Each long wall of a sheet-metal cabinet needs a foot that fixes it to the deck and can be undone when the cabinet is lifted off. The wall is 2 mm steel, 1,660 long, in two lengths that meet 560 from the front; the foot should bridge that joint.

Datum: the inside corner between wall and deck, halfway along. The deck has M5 threads 15 from the wall at 0, ±350 and ±700. Screws are driven from above, inside the cabinet. Folded 2 mm sheets close both ends of the cabinet. A cross wall near the joint is cut away 26 × 26 in the corner, and the foot has to pass through there.

The robot stands on its own frame, so the foot carries only the cabinet and the knocks it gets. Two per cabinet, 300 a year.

A standard rolled angle already has the right shape: one leg for the wall, one for the deck. I take 25 × 25 × 3 in S235, saw it to 1,640 and drill five holes. It passes the 26 mm cut-out in the cross wall, and it is welded to both lengths of wall, so it holds their joint in line.

The holes are 5.5 mm for M5, 15 mm from the corner. An 8.5 mm screw head then stays nearly 8 mm clear of the upright leg, enough for a hex key, and 7 mm of metal is left between the hole and the free edge.

Each end stops 10 mm short of the cabinet's, which clears the 2 mm end sheets. The hole pattern is symmetrical, so one piece serves left and right.

CAD program (CadQuery, mm):

```python
"""Floor angle."""

import cadquery as cq

CAB_W = 452
CAB_L = 1660
CAB_T = 2
CAB_X = CAB_W / 2
ANGLE_LEG, ANGLE_T, ANGLE_END = 25, 3, 10  # floor angles
ANGLE_SCREW_X, ANGLE_SCREW_Y = CAB_X - CAB_T - 15, (130, 480, 830, 1180, 1530)
CLEAR = {3: 3.4, 4: 4.5, 5: 5.5, 6: 6.6, 8: 9, 10: 11, 12: 13.5, 16: 17.5}

ANGLE_HOLES = [(CAB_X - CAB_T - ANGLE_SCREW_X, y - CAB_L / 2) for y in ANGLE_SCREW_Y]


def make_floor_angle():
    """Along z, its corner on the axis."""
    leg, t, half = ANGLE_LEG, ANGLE_T, CAB_L / 2 - ANGLE_END
    angle = (
        cq.Workplane("XY")
        .polyline([(0, 0), (leg, 0), (leg, t), (t, t), (t, leg), (0, leg)])
        .close()
        .extrude(half, both=True)
    )
    holes = cq.Workplane("XZ").pushPoints(ANGLE_HOLES).circle(CLEAR[5] / 2).extrude(-t)
    return angle.cut(holes)


result = make_floor_angle()
```
